First gear of a palm-sized flying toy, on the shaft of its motor.

What it has to fit, with z = 0 at the motor's front face:
- A plain round shaft, 0.8 mm across, ending at z 4.0.
- A nylon wheel of 32 teeth, module 0.3, 20° pressure angle, its axis 6.15 mm away and its teeth from z 1.2 to 2.4, with 0.15 mm of float each way.
- A ratio of about 3.5:1.
- An idler that passes overhead, its underside as low as z 5.05.
- A 3.9 mm hole in the motor's mount, which the gear must pass through.

What it has to bear: 31,000 rpm in a climb, 1.5 mN m when the motor stalls, and a warm motor. It must sit at the right height without a gauge. 300,000 a year.

Nine teeth against 32 give 3.56:1. They measure 3.5 mm over the tips and so pass the 3.9 mm hole. Acetal runs well on the nylon wheel, and injection moulding makes teeth this small cheaply.

A stall puts 1.5 / 1.35 = 1.1 N on the teeth. With all of it on one tip, over the wheel's 1.2 mm width, a root 0.46 mm thick and 0.68 mm below sees about 18 MPa, well within acetal's strength.

There is no flat to drive by, so the 0.78 mm bore grips the 0.8 mm shaft over about 2.8 mm. The teeth are only 2.4 mm long, and a plain hub carries the grip further up. Its closed end stops on the shaft, which sets the height: teeth from z 0.8 to 3.2 cover the wheel and its float. The top comes to z 4.65, under the idler.

The closed end also takes the gate at its centre, so no weld line crosses the stretched hub.

CAD program (CadQuery, mm):

```python
"""Motor pinion. Its z = 0 is the lower end of the teeth, 0.8 mm above the motor's front face."""

import math
import cadquery as cq

LEAD_IN = 0.3
LEAD_FLARE = 0.2
MODULE, PRESSURE_ANGLE = 0.3, 20
PINION, SMALL_GEAR, IDLER = (9, 0.54, 3.5, 2.15), (9, 0.54, 3.5, 2.05), (14, 0.43, 4.9, 3.45)
IDLER_TEETH = IDLER[0]
PINION_PRESS = 0.02
PINION_Z, PINION_FACE, PINION_CAP = 0.8, 2.4, 0.65  # its closed end stops on the motor's shaft
MOTOR_SHAFT = 0.8
MOTOR_SHAFT_L = 4


def seat(d, depth):
    """A blind hole down from z = 0, with its lead-in."""
    return (
        cq.Workplane("XZ")
        .polyline([(0, 0), (0, -depth), (d / 2, -depth), (d / 2, -LEAD_IN), (d / 2 + LEAD_FLARE, 0)])
        .close()
        .revolve(360, (0, 0), (0, 1))
    )


def teeth(count, thickness, tip_d, root_d):
    """Involute teeth, the first along x. Below the base circle a wheel's teeth widen, and a pinion's leave room for the other's tips."""
    pressure = math.radians(PRESSURE_ANGLE)
    pitch = MODULE * count / 2
    base, tip, root = pitch * math.cos(pressure), tip_d / 2, root_d / 2
    middle = (base + tip) / 2
    involute = lambda a: math.tan(a) - a
    half = lambda r: thickness / (2 * pitch) + involute(pressure) - involute(math.acos(min(base / r, 1)))
    at = lambda r, a: (r * math.cos(a), r * math.sin(a))
    step = 2 * math.pi / count
    floor = (step / 2 - half(base)) * (0.7 if count > IDLER_TEETH else 1)
    wheel = cq.Workplane("XY").moveTo(*at(base, -half(base)))
    for a in (k * step for k in range(count)):
        wheel = (
            wheel.threePointArc(at(middle, a - half(middle)), at(tip, a - half(tip)))
            .lineTo(*at(tip, a + half(tip)))
            .threePointArc(at(middle, a + half(middle)), at(base, a + half(base)))
            .lineTo(*at(root, a + step / 2 - floor))
            .lineTo(*at(root, a + step / 2 + floor))
            .lineTo(*at(base, a + step - half(base)))
        )
    return wheel.close()


depth = MOTOR_SHAFT_L - PINION_Z
gear = (
    teeth(*PINION)
    .extrude(PINION_FACE)
    .union(cq.Workplane("XY").circle(SMALL_GEAR[3] / 2).extrude(depth + PINION_CAP))
    .cut(seat(MOTOR_SHAFT - PINION_PRESS, depth).rotate((0, 0, 0), (1, 0, 0), 180))
)

result = gear
```
